Leads leave a servo motor upwards and must turn into a horizontal power socket. Design the body that joins the two. Origin: centre of its lower face, x towards the socket, z up.

Below is a 74 mm square block with a 54 mm opening; four M4 screws on a 58 mm square go through it. The body may face any of three sides. The socket's 48 mm square flange, with its own O-ring (38 x 2), seats at x 33 with its axis at z 27.5 and M3 screws on a 39.7 mm square. Its insert, 35 mm across, reaches in to x 22.

The 6 mm leads bend at 18.5 mm radius; the earth lead rises at x -17.5 and enters the insert at z 38.5. Contacts up to 30 mm long are pushed into the insert from behind after everything is mounted. Height up to 65 mm. IP65, 2,000 a year.

Pushing contacts in from behind decides the shape: the back must open. The body's upper part away from the socket, its front in the program, is cut off at 40 degrees, and a window there lets the contacts travel along x, the low ones lifted over its sill. Two M3 threads in the sloping face hold a gasketed lid. The lid must be domed, as the earth lead's bend stands about 6 mm out of that face.

The hollow form suits pressure die casting in A380, with three slides, for the mouth and the sunk field on each side; the core from below forms the window. Lower face, mouth and slope are milled, since all three seal.

The base is 66 mm square with holes on the 58 mm square, so it turns by quarters. Two crossed cuts, 0.8 mm deep and 50 mm wide, take a flat gasket and leave a metal foot under each screw, so tightening can't crush the rubber.

The body is 52 mm high, with walls about 3 mm thick at the sunk side fields. The lead room's rear corners have a 9.5 mm radius. That keeps about 0.9 mm of metal at the thinnest place behind the socket's M3 holes, which stay blind.

The part in CadQuery (millimetres):

```python
"""Elbow."""

from math import cos, radians, sin, tan
import cadquery as cq

PITCH = {2.5: 0.45, 3: 0.5, 4: 0.7, 5: 0.8, 8: 1.25, 12: 1.75}
CLEAR = {2.5: 2.9, 3: 3.4, 4: 4.5, 5: 5.5, 8: 9}
GASKET = 0.8
SHOT_DRAFT, CORE_DRAFT, SHOT_STOCK = 0.8, 1.5, 0.5  # pressure die castings
BASE_W, BASE_T, BASE_R, BASE_PITCH = 66, 5, 4, 58
BASE_RECESS_W = 50  # two crossed cuts for the gasket, which leave a foot under each screw
ELBOW_FRONT, ELBOW_SHOULDER, ELBOW_HALF, ELBOW_CORNER, ELBOW_H = -26, 20, 28, 6.5, 52
MOUTH_HALF, MOUTH_Z, MOUTH_PITCH = 24.8, 27.5, 39.7
MOUTH_BORE = 37
SLOPE, SLOPE_MID = 40, (-5.3, 35)
PANEL_HALF, PANEL_FOOT, RIM_T = 26, 7.5, 6
DIP, DIP_DEPTH = (20, 30, 17), 1.2  # the sunk field in the roof, before the flange
ROOM, ROOM_R, ROOM_DRAFT, ROOF_T, WINDOW = (-23, 26, 23.2), (8, 9.5), 1, 3.5, (-21, 11, 18.5)
HOOD_L = 51
HOOD_SCREW_Y = 22.8


def slant(depth, angle):
    """What a draft of that angle comes to over a depth."""
    return depth * tan(radians(angle))


def drill_depth(d, depth):
    """How deep the core hole of a blind thread goes."""
    return depth + 3 * PITCH[d]


def tapped_hole(part, plane, points, d, depth):
    """A blind thread with its core hole, down from each point on the plane."""
    return (
        part.copyWorkplane(cq.Workplane(plane))
        .pushPoints(points).hole(d, depth)
        .pushPoints(points).hole(d - PITCH[d], drill_depth(d, depth))
    )


BASE_SCREWS = [(sx * BASE_PITCH / 2, sy * BASE_PITCH / 2) for sx, sy in ((1, 1), (-1, 1), (-1, -1), (1, -1))]
SPLIT = cq.Plane(
    origin=(SLOPE_MID[0], 0, SLOPE_MID[1]),
    xDir=(cos(radians(SLOPE)), 0, sin(radians(SLOPE))),
    normal=(-sin(radians(SLOPE)), 0, cos(radians(SLOPE))),
)
MOUTH = cq.Plane(origin=(BASE_W / 2, 0, MOUTH_Z), xDir=(0, 1, 0), normal=(1, 0, 0))
MOUTH_SCREWS = [(sx * MOUTH_PITCH / 2, sy * MOUTH_PITCH / 2) for sx, sy in ((1, 1), (-1, 1), (-1, -1), (1, -1))]
HOOD_SCREWS = [(0, -HOOD_SCREW_Y), (0, HOOD_SCREW_Y)]
MOUTH_TAP_DEPTH, HOOD_TAP_DEPTH = 6, 7


def room_rect(size):
    """A rectangle from front to rear, with its half width."""
    front, rear, half = size
    return cq.Sketch().push([((front + rear) / 2, 0)]).rect(rear - front, 2 * half).reset()


def rounded_room(size, radius):
    return room_rect(size).vertices().fillet(radius).reset()


def lead_room():
    """Its rear corners are fuller, to keep the flange's screws blind."""
    return (
        room_rect(ROOM)
        .vertices("<X").fillet(ROOM_R[0]).reset()
        .vertices(">X").fillet(ROOM_R[1]).reset()
    )


def above_split(offset=0):
    """All that lies above the sloping plane, or above its offset."""
    return (
        cq.Workplane(SPLIT)
        .workplane(offset=offset)
        .box(HOOD_L + 12, 2 * BASE_W, ELBOW_H, centered=(True, True, False))
    )


def rim(x):
    """The height of the rim's lower edge."""
    return SLOPE_MID[1] + slant(x - SLOPE_MID[0], SLOPE) - RIM_T / cos(radians(SLOPE))


def elbow_panel(side):
    """The sunk field under the rim, out from the plane of its floor."""
    x0, x1 = ELBOW_FRONT + 2, ELBOW_SHOULDER + 2.5
    return (
        cq.Workplane("XZ", origin=(0, side * PANEL_HALF, 0))
        .polyline([(x0, PANEL_FOOT), (x1, PANEL_FOOT), (x1, rim(x1)), (x0, rim(x0))])
        .close()
        .extrude(-side * (ELBOW_HALF - PANEL_HALF + 1))
    )


def mouth_core(length):
    """The cored way to the socket, out to that length beyond the mouth."""
    depth = BASE_W / 2 - ELBOW_SHOULDER
    return (
        cq.Workplane(MOUTH)
        .workplane(offset=-depth)
        .circle(MOUTH_BORE / 2 - slant(depth, 3))
        .extrude(depth + length, taper=-3)
    )


# The room for the leads, and the window under the lid
window = (
    cq.Workplane("XY", origin=(0, 0, 2 * BASE_T))
    .placeSketch(rounded_room(WINDOW, 4))
    .extrude(ELBOW_H, taper=CORE_DRAFT)
)
bosses = (  # bosses for the lid's screws
    cq.Workplane("XY", origin=(0, 0, SLOPE_MID[1] - 9.5))
    .placeSketch(
        cq.Sketch()
        .push([(SLOPE_MID[0] + 3, y * 1.1) for _, y in HOOD_SCREWS])
        .rect(13, 11)
        .reset()
        .vertices()
        .fillet(3)
        .reset()
    )
    .extrude(18, taper=-2.5)
)
room = (
    cq.Workplane("XY", origin=(0, 0, -SHOT_STOCK))
    .placeSketch(lead_room())
    .extrude(ELBOW_H - ROOF_T + SHOT_STOCK, taper=ROOM_DRAFT)
    .cut(above_split(-ROOF_T))
    .cut(bosses)
)

# The casting
s = SHOT_STOCK
mouth = BASE_W / 2 + s + slant(ELBOW_H - BASE_T, SHOT_DRAFT)
step = ELBOW_HALF - MOUTH_HALF
half_outline = [
    (mouth, MOUTH_HALF),
    (ELBOW_SHOULDER + step, MOUTH_HALF),
    (ELBOW_SHOULDER, ELBOW_HALF),
    (ELBOW_FRONT + ELBOW_CORNER, ELBOW_HALF),
    (ELBOW_FRONT, ELBOW_HALF - ELBOW_CORNER),
]
base = (
    cq.Workplane("XY", origin=(0, 0, -s))
    .placeSketch(rounded_room((-BASE_W / 2, mouth + slant(BASE_T + s, 2), BASE_W / 2), BASE_R))
    .extrude(BASE_T + s, taper=2)
)
casting = (
    cq.Workplane("XY", origin=(0, 0, BASE_T))
    .polyline([*half_outline, *((x, -y) for x, y in reversed(half_outline))])
    .close()
    .extrude(ELBOW_H - BASE_T, taper=SHOT_DRAFT)
    .faces(">Z")
    .edges()
    .filter(lambda e: ELBOW_FRONT + 10 < e.Center().x < BASE_W / 2)
    .chamfer(0.8)
    .union(base)
)
for side in (-1, 1):
    casting = casting.cut(elbow_panel(side))
dip = (
    cq.Workplane("XY", origin=(0, 0, ELBOW_H))
    .placeSketch(rounded_room(DIP, 2))
    .extrude(-DIP_DEPTH, taper=20)
)
base_holes = (
    cq.Workplane("XY", origin=(0, 0, -s))
    .pushPoints(BASE_SCREWS)
    .circle(CLEAR[4] / 2)
    .extrude(BASE_T + s, taper=-3)
)
casting = casting.cut(dip).cut(room).cut(window).cut(mouth_core(3)).cut(base_holes)

# Machined at the base, the mouth and the slope
machined = (
    cq.Workplane("XY")
    .box(2 * BASE_W, 2 * BASE_W, 2 * BASE_W, centered=(False, True, False))
    .translate((BASE_W / 2 - 2 * BASE_W, 0, 0))
)
elbow = (
    casting.intersect(machined)
    .cut(cq.Workplane("XY").box(2 * BASE_W, BASE_RECESS_W, GASKET, centered=(True, True, False)))
    .cut(cq.Workplane("XY").box(BASE_RECESS_W, 2 * BASE_W, GASKET, centered=(True, True, False)))
    .cut(above_split())
)
elbow = tapped_hole(elbow, SPLIT, HOOD_SCREWS, 3, HOOD_TAP_DEPTH)
elbow = tapped_hole(elbow, MOUTH, MOUTH_SCREWS, 3, MOUTH_TAP_DEPTH)

result = elbow
```
